The floor of a wafer-loading bay also carries the cassette elevator, which hangs beneath it.

- Datum: elevator axis; x right, y rearward.
- It rests on two 50 mm rails with M6 threads at x −235 and 295, y −205 and 105.
- Two 20 mm guide shafts pass at x ±90, y 0. Their bushings bolt on from below: flange 8 mm thick, four M5 holes on a 43 mm circle. Buffers, 32 mm outside, land round the shafts from above.
- Four pillars with M6 threads hang at x ±45, y ±45. If the cassette jams, the drive pulls on them with 1.2 kN.
- Bay walls stand on top, with M4 holes at x ±248, y −213 and 87, and at x ±150, y 143.
- Filtered air must leave downward, ahead of the elevator table, whose front edge is at y −140.
- Room: x from −275; y from −265 to 175.
- 12 a year.

One plate can join rails, guides, pillars and walls, so their positions depend on a single part. I laser-cut it from 10 mm 6061 and drill and tap the screw holes in a jig. It measures 593 × 414 mm.

In a jam the moment between the rails is 1,200 × 235 × 295 / 530 = 157,000 N mm. Across the pillar holes about 357 mm of width remain, a section modulus of 5,950 mm³, so the stress is 26 MPa. The thickness serves the threads more: M5 screws enter 8 mm for the bushings and do not come out on top.

Screws for pillars and rails are countersunk, which leaves the bay's floor flat. The shafts pass through 22 mm holes, with 1 mm all round, and the 32 mm buffers still land on solid plate.

Nine slots of 120 × 10 mm let the air out. They end at y −175, 35 mm ahead of the table, which therefore never covers them. Anodising gives a surface that can be wiped.

The part in CadQuery (millimetres):

```python
"""Deck."""

from math import cos, radians, sin
import cadquery as cq

WIDTH = 1180
HALF = WIDTH / 2
FOLD = 20
LINE_X = -245
CASSETTE_Y = 335
CLEAR = {3: 3.4, 4: 4.5, 5: 5.5, 6: 6.6, 8: 9, 10: 11}  # clearance holes by thread


def corners(w, h, u=0, v=0):
    return [(u + i * w / 2, v + j * h / 2) for j in (-1, 1) for i in (-1, 1)]


def circle(d, count, start=0):
    return [(d / 2 * cos(radians(start + k * 360 / count)), d / 2 * sin(radians(start + k * 360 / count))) for k in range(count)]


def spread(pattern, centres):
    return [(u + du, v + dv) for u, v in centres for du, dv in pattern]


TUBE = 50
SIDE_X, MID_X = HALF - FOLD - TUBE / 2, 50
INNER_X = SIDE_X - TUBE / 2
DECK_RAIL_X, DECK_SCREW_Y = (-480, MID_X), (130, 440)

BAY_W = 520
BAY_Y = (76, 490)
DECK_T = 10
BAY_SIDE_L = BAY_Y[1] - BAY_Y[0] - FOLD - 2
BAY_SIDE_V, BAY_BACK_V = BAY_Y[0] + BAY_SIDE_L / 2 - CASSETTE_Y, BAY_Y[1] - CASSETTE_Y
WALL_SCREW_IN, WALL_SCREW_PITCH = 12, 300
BAY_SCREWS = corners(BAY_W - 2 * WALL_SCREW_IN, WALL_SCREW_PITCH, 0, BAY_SIDE_V) + [(side * WALL_SCREW_PITCH / 2, BAY_BACK_V - WALL_SCREW_IN) for side in (-1, 1)]
DECK_SCREWS = [(x - LINE_X, y - CASSETTE_Y) for x in DECK_RAIL_X for y in DECK_SCREW_Y]
GUIDES = [(-90, 0), (90, 0)]
GUIDE_D = 20
BUSHING_HOLES = circle(43, 4, 45)
PILLARS = corners(90, 90)


def make_deck():
    x0, x1 = -INNER_X + 2 - LINE_X, MID_X + TUBE / 2 - LINE_X
    deck = (
        cq.Workplane("XY")
        .center((x0 + x1) / 2, sum(BAY_Y) / 2 - CASSETTE_Y)
        .rect(x1 - x0, BAY_Y[1] - BAY_Y[0])
        .extrude(DECK_T)
        .edges("|Z")
        .fillet(3)
        .faces(">Z")
        .workplane(origin=(0, 0, DECK_T))
        .pushPoints(GUIDES)
        .hole(GUIDE_D + 2)
        .pushPoints(spread(BUSHING_HOLES, GUIDES))
        .hole(5)
        .pushPoints(PILLARS + DECK_SCREWS)
        .cskHole(CLEAR[6], 2 * 1.12 * 6, 90)
        .pushPoints(BAY_SCREWS)
        .hole(4)
    )
    slot = cq.Workplane("XY").box(120, 10, DECK_T, centered=(True, True, False)).edges("|Z").fillet(4.9)
    for x in (-140, 0, 140):
        for y in (-230, -205, -180):
            deck = deck.cut(slot.translate((x, y, 0)))  # the clean air leaves downward
    return deck


result = make_deck()
```
